- Soft skin for the middle segment of a robot thumb; 500 a year.
- Origin at the segment's lower joint, z toward the tip, y toward the pad.
- Core: a metal frame 14 wide above z 6.8, with an M2 thread in one flank at y −2.4, z 13. An M2 screw head is 3.8 across and 2 high.
- Lower joint: two plates, 15 over their outer faces, end in 4.2 radii round the origin and stay still while the segment bends 75° toward the pad.
- Below the joint on the pad side, a motor's hood stays still too. With the thumb straight, its top is at z −6, from y 5.8 to 10.4.
- The fingertip's skin begins at z 17 at the back.
- Handles and tools rub along the pad side, and the skin must neither slip nor turn.
- It goes on from the tip's end, before the fingertip's skin.

A sleeve that must slide on over a frame and then stay put should be elastic, so I press it in silicone. Its inside is 13.6 mm wide on a 14 mm frame. That stretch holds it in normal use, and one M2 screw stops it from creeping along the thumb. The screw sits in a 3.8 mm hole, and the flank is 2.6 mm thick, so the 2 mm head stays below the surface.

Near the joint the inside widens to 15.2 mm up to z 6.6, because the sleeve turns there round plates that stand still. On the pad side the lower edge is cut back to z 6.2 to let the joint close; at the back it reaches down to z −1.3 and covers the joint. The top ends at z 16, 1 mm below the fingertip's skin.

The inner corner of that cut lies at y 5.2, 0.1 mm inside the room's wall at y 5.3. With the corner at y 5.4, a lip at most 0.1 mm thick would hang from the pad's lower edge down to z 5.4, too thin to mould cleanly or to last.

Four grooves across the pad, about 0.45 mm deep (the top one 0.35 mm) and 2 mm apart, give edges that grip. A core forms the inside, and a slide in the mould forms the screw hole.

The part in build123d (millimetres):

```python
"""Thumb sleeve."""

import math
from bisect import bisect
from itertools import accumulate
from build123d import *

PAD_FULLER = 1.2  # the pad side is squarer by this power
SLEEVE_ROWS = [(-1.5, 9, -12.2, 7, 3.2), (1, 9.4, -12.8, 7.5, 3.2), (13, 9.4, -12.8, 7.5, 3.2), (16, 9, -12.2, 7, 3.2)]
ROOM = [(7.1, 3.4), (5.1, 5.3), (-5.1, 5.3), (-7.1, 3.4), (-7.1, -7.3), (-4.6, -9.8), (4.6, -9.8), (7.1, -7.3)]  # the room inside, x, y, before its width is cut to grip the frame
SLEEVE_NOTCH = [(-14, -1.3), (2, -1.3), (4.8, 1.2), (5.2, 6.2), (9, 6.2), (9, -3), (-14, -3)]  # y, z; the corner at y 5.2 lies inside the room, so that no thin lip is left
SLEEVE_SCREW = (-2.4, 13)  # y, z
SLEEVE_RIBS = (8, 10, 12, 14)
FRAME_HALF = 7
SQUEEZE = 0.2  # a side, by which silicone is stretched over a frame
ROOT_HALF = 5.5
CHEEK_T = 2
ADD = Mode.ADD
CUT = Mode.SUBTRACT


def across(axis, at):
    """The sketch plane square to an axis."""
    return {"x": Plane.YZ.offset(at), "y": Plane.XZ.offset(-at), "z": Plane.XY.offset(at)}[axis]


def along(axis, sketch, start, end, mode=ADD):
    """Extrudes a flat sketch between two stations of an axis."""
    way = {"x": (1, 0, 0), "y": (0, 1, 0), "z": (0, 0, 1)}[axis]
    extrude(across(axis, start) * sketch, amount=end - start, dir=way, mode=mode)


def outline(points):
    """A polygon; a corner with a third number is rounded to that radius."""
    with BuildSketch(mode=Mode.PRIVATE) as shape:
        flat = [p[:2] for p in points]
        area = sum(a[0] * b[1] - a[1] * b[0] for a, b in zip(flat, flat[1:] + flat[:1]))
        Polygon(*(flat if area > 0 else flat[::-1]), align=None)
        for p in points:
            if len(p) > 2:
                fillet(shape.vertices().sort_by_distance((p[0], p[1], 0))[0], p[2])
    return shape.sketch


def discs(*circles):
    """Circles (u, v, diameter)."""
    with BuildSketch(mode=Mode.PRIVATE) as shape:
        for u, v, d in circles:
            with Locations((u, v)):
                Circle(d / 2)
    return shape.sketch


def holes(axis, places, d, start, end):
    along(axis, discs(*[(u, v, d) for u, v in places]), start, end, CUT)


def eased(rows, count):
    """Rows at even steps, on curves that pass through the given ones and never overshoot them."""
    steps = [math.hypot(b[0] - a[0], max(abs(v - u) for u, v in zip(a[1:4], b[1:4]))) for a, b in zip(rows, rows[1:])]
    rates = [[(v - u) / h for u, v in zip(a, b)] for a, b, h in zip(rows, rows[1:], steps)]
    slopes = [rates[0], *([2 * p * q / (p + q) if p * q > 0 else 0 for p, q in zip(a, b)] for a, b in zip(rates, rates[1:])), rates[-1]]
    out = []
    for i in range(count):
        s, k = i * sum(steps) / (count - 1), 0
        while k < len(steps) - 1 and s > steps[k]:
            s, k = s - steps[k], k + 1
        t, h = s / steps[k], steps[k]
        out.append([(1 + 2 * t) * (1 - t) ** 2 * a + t * (1 - t) ** 2 * h * p + t * t * (3 - 2 * t) * b + t * t * (t - 1) * h * q for a, b, p, q in zip(rows[k], rows[k + 1], slopes[k], slopes[k + 1])])
    return out


def arc_points(a, b, n, quarters, count):
    """Evenly spaced points on so many quarters of a superellipse with the half axes a and b."""
    power = lambda v: math.copysign(abs(v) ** (2 / n), v) if abs(v) > 1e-9 else 0
    fine = [(a * power(math.cos(k * math.pi / 400)), b * power(math.sin(k * math.pi / 400))) for k in range(200 * quarters + 1)]
    run = [0, *accumulate(math.dist(p, q) for p, q in zip(fine, fine[1:]))]
    spots = [(min(bisect(run, s := run[-1] * k / count), len(run) - 1) - 1, s) for k in range(count + 1)]
    return [tuple(p + (q - p) * (s - run[i]) / (run[i + 1] - run[i]) for p, q in zip(fine[i], fine[i + 1])) for i, s in spots]


def spline(points, first, last):
    step = sum(math.dist(p, q) for p, q in zip(points, points[1:])) / (len(points) - 1)
    return Edge.make_spline([Vector(p) for p in points], [Vector(first) * step, Vector(last) * step], parameters=list(range(len(points))), scale=False)


def digit_body(rows, length=None, side=0, wall=0.0):
    """A finger segment along z, stretched to a length; side: only the half toward +x or -x."""
    rows, wires = [((r[0] + length - rows[-1][0]) if length and k > 2 else r[0], *r[1:]) for k, r in enumerate(rows)], []
    for z, half, back, pad, n in eased(rows, 16):
        past, deep = float(wall > 0 and side != 0), (pad - back) / 2 - wall
        rim = arc_points(deep, half - wall + past, n + min(PAD_FULLER, 2 * n - 4), 1, 6) + [(-u, v) for u, v in arc_points(deep, half - wall + past, n, 1, 6)[-2::-1]]
        if side:
            points = [(side * (v - past), (pad + back) / 2 + u, z) for u, v in rim]
            wires.append(Wire([spline(points, (side, 0, 0), (-side, 0, 0)), Edge.make_line(points[-1], points[0])]))
        else:
            points = [(v, (pad + back) / 2 + u, z) for u, v in rim] + [(-v, (pad + back) / 2 + u, z) for u, v in rim[-2:0:-1]]
            wires.append(Wire([Edge.make_spline([Vector(p) for p in points], periodic=True, parameters=list(range(len(points) + 1)))]))
    return Solid.make_loft(wires)


def sleeve_body():
    with BuildPart() as part:
        add(digit_body(SLEEVE_ROWS))
        holes("x", [(SLEEVE_ROWS[1][3] + 0.1, z) for z in SLEEVE_RIBS], 1.1, -10, 10)
    return part.part


def sleeve_room():
    cheeks = ROOT_HALF + CHEEK_T + 0.1
    with BuildPart() as room:
        along("z", outline([(math.copysign(min(abs(x), FRAME_HALF - SQUEEZE), x), y) for x, y in ROOM]), -5, SLEEVE_ROWS[-1][0] + 1)
        along("z", outline([(cheeks, 5.3), (-cheeks, 5.3), (-cheeks, -7.3), (-5.2, -9.8), (5.2, -9.8), (cheeks, -7.3)]), -5, 6.6)
    return room.part


with BuildPart() as part:
    add(sleeve_body())
    along("x", outline(SLEEVE_NOTCH), -11, 11, CUT)
    add(sleeve_room(), mode=CUT)
    holes("x", [SLEEVE_SCREW], 3.8, -11, 0)

result = part.part
```
